This piece joins a prosthetic finger to the drive housing in the palm and shows as the knuckle's cap. Measured from the finger's pivot axis, x forward and z toward the back of the hand: the housing's tenon is 6.8 mm wide, ends at x −6.2 and z 6, and takes cross pins of 3 mm at (−8.6, −1.2) and 2 mm at (−8.6, 3.6), the larger one 9.1 mm long and tapped M2 at both ends; the pivot is a bush of 4.52 mm outside diameter; the finger's fork is 11.4 mm wide inside, narrows to 7.4 mm ahead of the pivot, and swings from 4° back to 86° shut. A link 2 mm thick turns on a 2 mm pin at (5.5, 3), the pivot is pushed rearward with up to 430 N, neighbours stand 18 mm away, and the hands built in a year use 1,200.

A rounded cap with a deep mortise and a narrow slot would take long on a mill. At 1,200 a year one wax die pays, so it is investment cast in A356, polished, and its holes are reamed in one jig.

The cap is 11 mm wide, 0.2 mm clear of the fork on each side, and runs from x −12.7 to 2, where its flat front stops the open finger. The mortise is 7.2 mm wide, looser than the tenon, because a cast face can't locate it; the two reamed pins do.

That leaves cheeks of 1.9 mm. The 3 mm pin reaches 0.95 mm into each, so if it took all 430 N they would see 430/(2 × 0.95 × 3) = 75 MPa. Both cheeks are countersunk for the pin's screws.

A nose 7 mm wide reaches forward round the link's pin. Its 2.5 mm slot leaves the link free and 2.25 mm of metal on each side.

The part in CadQuery (millimetres):

```python
"""Knuckle."""

import math
import cadquery as cq

LIGHT_PRESS = 0.01  # a reamed hole in a thin eye is this much under its pin
M2_SINK = 4.48
LINK_PIN = 2
LINK_ROOT = (5.5, 3)
CAP_W, CAP_TOP, CAP_R, CAP_FRONT, CAP_REAR, CAP_DOME, CAP_BOSS = 11, 11, 5, 2, -12.7, 3.5, 3.4
NOSE_W = 7
LINK_SLOT = 2.5
TENON_ROOM = 7.2
TENON_TOP = 6
TENON_FRONT = -6.2
CAP_SCREW = (-8.6, -1.2)
CAP_DOWEL = (-8.6, 3.6)
CAP_PIN = 3
BUSH_D = 4.5


def side(width):
    """The sketch plane (x, z) from which a body of this width, centred on y = 0, is extruded."""
    return cq.Workplane("XZ", origin=(0, width / 2, 0))


def belt(circles, width):
    """A plate whose outline runs anticlockwise round circles (u, v, radius); a negative radius is a hollow."""
    normals = []
    for (u, v, r), (u2, v2, r2) in zip(circles, circles[1:] + circles[:1]):
        span = math.hypot(u2 - u, v2 - v)
        normals.append(math.atan2(v2 - v, u2 - u) - math.acos((r - r2) / span))
    outline = side(width)
    for i, ((u, v, r), a, b) in enumerate(zip(circles, normals[-1:] + normals, normals)):
        wrap = (b - a) % math.tau if r > 0 else -((a - b) % math.tau)
        start, middle, end = [
            (u + r * math.cos(a + wrap * k / 2), v + r * math.sin(a + wrap * k / 2)) for k in range(3)
        ]
        outline = outline.lineTo(*start) if i else outline.moveTo(*start)
        if r:
            outline = outline.threePointArc(middle, end)
    return outline.close().extrude(width)


def cross_holes(points, d):
    """Holes along Y, right through."""
    return side(100).pushPoints(points).circle(d / 2).extrude(100)


def knuckle_casting():
    cap = (
        cq.Workplane("YZ", origin=(CAP_REAR, 0, 0))
        .polyline([(-CAP_W / 2, -8), (CAP_W / 2, -8), (CAP_W / 2, CAP_TOP), (-CAP_W / 2, CAP_TOP)])
        .close()
        .extrude(CAP_FRONT - CAP_REAR)
        .edges("|X and >Z")
        .fillet(CAP_R)
        .faces("<X")
        .edges("not <Z")
        .fillet(CAP_DOME)
        .faces(">X")
        .edges("not <Z")
        .fillet(0.7)
    )
    profile = belt(
        [
            (*CAP_SCREW, 2.9),
            (-4.3, -3.6, -1.4),
            (0, -2.6, 0),
            (CAP_FRONT + 1, 0, 0),
            (CAP_FRONT + 1, CAP_TOP + 1, 0),
            (CAP_REAR - 1, CAP_TOP + 1, 0),
            (CAP_REAR - 1, 4, 0),
        ],
        2 * CAP_W,
    )
    boss = side(CAP_W).circle(CAP_BOSS).extrude(CAP_W)
    nose = belt([(0, -2, 0), (*LINK_ROOT, 2.3), (0, 7.5, 0)], NOSE_W)  # the nose that holds the coupling link
    mortise, slot = knuckle_rooms()
    return cap.intersect(profile).union(boss).union(nose).cut(mortise).cut(slot)


def knuckle_rooms():
    """The mortise for the housing's tenon, and the slot for the coupling link."""
    mortise = (
        side(TENON_ROOM)
        .polyline([(-25, -9), (TENON_FRONT + 0.3, -9), (TENON_FRONT + 0.3, TENON_TOP + 0.3), (-25, TENON_TOP + 0.3)])
        .close()
        .extrude(TENON_ROOM)
        .edges(">X and >Z")
        .fillet(1.5)
        .edges("not (|Y or <X or <Z)")
        .fillet(0.5)
    )
    slot = (
        side(LINK_SLOT)
        .polyline([(20, -9), (20, 7.6), (1.2, 7.6), (1.2, -9)])
        .close()
        .extrude(LINK_SLOT)
        .edges("<X and >Z")
        .fillet(0.8)
        .edges("not (|Y or >X or <Z)")
        .fillet(0.5)
    )
    return mortise, slot


knuckle = (
    knuckle_casting()
    .cut(cross_holes([(0, 0)], BUSH_D))
    .cut(cross_holes([LINK_ROOT], LINK_PIN - LIGHT_PRESS))
    .cut(cross_holes([CAP_DOWEL], LINK_PIN))
    .cut(cross_holes([CAP_SCREW], CAP_PIN))
)

# Seats for countersunk screws, one in each cheek
for y in (CAP_W / 2, -CAP_W / 2):
    seat = cq.Solid.makeCone(
        M2_SINK / 2, 0, M2_SINK / 2, cq.Vector(CAP_SCREW[0], y, CAP_SCREW[1]), cq.Vector(0, -y, 0)
    )
    knuckle = knuckle.cut(cq.Workplane(obj=seat))

result = knuckle
```
